A drone's battery connector has to hang where a user can reach it with one hand. It goes on a landing leg, a 16 mm aluminium tube.

The connector's fixed half is a block of 21 x 10.5 mm in section and 34 mm long. It runs parallel to the leg, its centre 22 mm from the leg's axis, with the long side of its section pointing at the leg. Its leads leave at one end and the loose half plugs in at the other, so both ends stay open.

Pulling the plug may take 50 N along the leg. The leg must not be drilled, and the height should be adjustable at assembly. Expect rain, mud and sun. 400 pieces a year.

At 400 a year a small bracket does not repay a mould, so it is printed in black PA12 powder. That also lets one piece combine a pinch ring and a loop.

The ring has the leg's own 16 mm bore and a 2 mm wall. A 1.4 mm slit runs through an ear on the side away from the connector, and one 2.2 mm tapping screw closes it. The near side of the ear has a 2.5 mm clearance hole, the far side a 1.8 mm pilot. Loosened, the clip slides to any height, and the leg stays whole.

The loop goes round the 21 x 10.5 mm block with 2 mm walls on its three free sides and is open at both ends. It is 9 mm deep, which gives about 540 mm² for adhesive; 50 N is then only 0.09 MPa. The ring's grip on the leg is the less certain part and needs a pull test.

The loop's opening is 21.4 x 10.9 mm, for 0.2 mm of adhesive all round. An opening of exactly the block's size leaves no room for adhesive, and a print of it that comes out 0.2 mm tight will not take the block. The loop's outside is 27.4 x 14.9 mm, to keep the 2 mm walls.

The model, in FreeCAD:

```python
"""Plug clip. Pinched on a front leg; its loop holds the battery socket."""

import FreeCAD as App
import Part
from FreeCAD import Vector

CLEAR = {2.2: 2.5, 3: 3.4, 4: 4.5, 5: 5.5}
TAPPING_PILOT = 1.8
LEG_D = 16
STOP_SLIT = 1.4
STOP_EAR_W = 10
CLIP_T = 9
PLUG_X = -22
PLUG = (21, 10.5, 34)
PLUG_GAP = 0.2  # all round the socket, for adhesive and a tight print


def bore(d, start, end):
    """A cylinder between two points."""
    way = Vector(end) - Vector(start)
    return Part.makeCylinder(d / 2, way.Length, Vector(start), way)


def block(x, y, length, width, radius=0):
    """A box centred on (x, y, 0), as thick as the clip, with rounded upright edges."""
    box = Part.makeBox(length, width, CLIP_T, Vector(x - length / 2, y - width / 2, -CLIP_T / 2))
    if radius:
        upright = [e for e in box.Edges if e.BoundBox.ZLength > CLIP_T / 2]
        box = box.makeFillet(radius, upright)
    return box


CLIP_SCREW_X = LEG_D / 2 + 4.5

ring = Part.makeCylinder(LEG_D / 2 + 2, CLIP_T, Vector(0, 0, -CLIP_T / 2))
loop = block(PLUG_X + 1, 0, PLUG[0] + 2 * PLUG_GAP + 6, PLUG[1] + 2 * PLUG_GAP + 4, 2)
ear = block(CLIP_SCREW_X - 1, 0, 8.5, STOP_EAR_W)
clip = ring.multiFuse([loop, ear]).removeSplitter()

leg = Part.makeCylinder(LEG_D / 2, CLIP_T, Vector(0, 0, -CLIP_T / 2))
leg.rotate(Vector(0, 0, 0), Vector(0, 0, 1), -7)  # puts the seam in the slit
clip = clip.cut(leg)
clip = clip.cut(block(PLUG_X, 0, PLUG[0] + 2 * PLUG_GAP, PLUG[1] + 2 * PLUG_GAP, 2))
clip = clip.cut(block(CLIP_SCREW_X, -1, LEG_D, STOP_SLIT))

clip = clip.cut(bore(CLEAR[2.2], (CLIP_SCREW_X, -1, 0), (CLIP_SCREW_X, -STOP_EAR_W, 0)))
clip = clip.cut(bore(TAPPING_PILOT, (CLIP_SCREW_X, -1, 0), (CLIP_SCREW_X, STOP_EAR_W, 0)))

result = clip
Part.show(result)
```
